A cinema camera has to be shifted along a robot's bracket until it balances, and then clamped. Design the plate under the camera. x is the sliding direction, from the bracket's middle.

The bracket is 63 mm long. Its bed guides a dovetail 50 mm wide at the bottom with 60° flanks, held by lips 4.5 mm high. Allow 13 mm of travel each way; the plate must not slip out when the clamp is loose.

The camera's base is flat, 100 × 92 mm, with its centre at x = -12. Two 3/8-16 screws, 16 mm long, hold it at x = -28 and 12; their heads are 16 mm across and 4 high and must clear the bed. Other cameras have their threads up to 6 mm to either side. A rod clamp sits on top at x = 49, with two M5 screws from below at y = ±12.

Load 300 N, from any side. 60 a year.

I mill it from 6061 plate, black anodised: light, and stiff enough at 10 mm. It is 116 × 70 mm, long enough to carry the rod clamp beyond the bracket's end.

The lower 5 mm forms the dovetail, half a millimetre higher than the lips, so the plate bears on the bed while the flanks are gripped. Above it the plate keeps its full 70 mm under the camera.

Each camera screw has a slot 10 mm wide that allows 6 mm either way. From below the slot widens to 17 mm, 5 mm deep. The heads vanish above the bed and pull on the 5 mm that remain.

The rod clamp's screw heads hang below the plate at x = 49, and one M5 thread at x = -49 takes a screw for the other end. These heads meet the bracket after 49 - 4.25 - 31.5 = 13.25 mm, so a loose slide can't drop the camera.

The model, in CadQuery:

```python
"""Camera slide."""

import math
import cadquery as cq

BOTH = (-1, 1)
CLEAR = {2.5: 2.9, 3: 3.4, 4: 4.5, 5: 5.5, 6: 6.6, 8: 9, 10: 11, 12: 13.5}

FLANGE_D = 63
BRACKET, SLIDE, SLIDE_X = (FLANGE_D, 70, 12), (116, 70, 10), 2
PLATE_CORNER = 8
SLOT_WIDTHS = (10, 17)
DOVETAIL_HALF = 25
DOVETAIL_H = 5
DOVETAIL_ANGLE = 60
CAMERA_SCREWS = (-28, 12)
CLAMP_X = 49


def at_z(z, x=0):
    return cq.Workplane("XY", origin=(x, 0, z))


def undercut(height):
    return height / math.tan(math.radians(DOVETAIL_ANGLE))


def dovetail(side, height):
    """The section beside the slide's flank: cut from the slide, and the shape of what grips it."""
    neck = DOVETAIL_HALF - undercut(height)
    points = ((DOVETAIL_HALF, 0), (BRACKET[1] / 2, 0), (BRACKET[1] / 2, height), (neck, height))
    return cq.Workplane("YZ").polyline([(side * y, BRACKET[2] + z) for y, z in points]).close()


CAMERA_SLOT, CAMERA_SEAT = 12, BRACKET[2] + 5  # for other cameras' threads; where the screws' heads bear


def camera_slot(x, width, z):
    return at_z(z, x).slot2D(CAMERA_SLOT + width, width)


slide = at_z(BRACKET[2], SLIDE_X).rect(*SLIDE[:2]).extrude(SLIDE[2]).edges("|Z").fillet(PLATE_CORNER)
for side in BOTH:
    slide = slide.cut(dovetail(side, DOVETAIL_H).extrude(SLIDE[0], both=True))
for x in CAMERA_SCREWS:
    slide = slide.cut(camera_slot(x, SLOT_WIDTHS[0], BRACKET[2]).extrude(SLIDE[2]))
    slide = slide.cut(camera_slot(x, SLOT_WIDTHS[1], CAMERA_SEAT).extrude(-SLIDE[2]))

# M5 stop screw, tapped through, and clearance holes for the M5 clamp screws
stop = at_z(BRACKET[2]).pushPoints([(-CLAMP_X, 14)]).circle(5 / 2).extrude(SLIDE[2])
clamp = at_z(BRACKET[2]).pushPoints([(CLAMP_X, side * 12) for side in BOTH]).circle(CLEAR[5] / 2).extrude(SLIDE[2])
slide = slide.cut(stop).cut(clamp)

result = slide
```
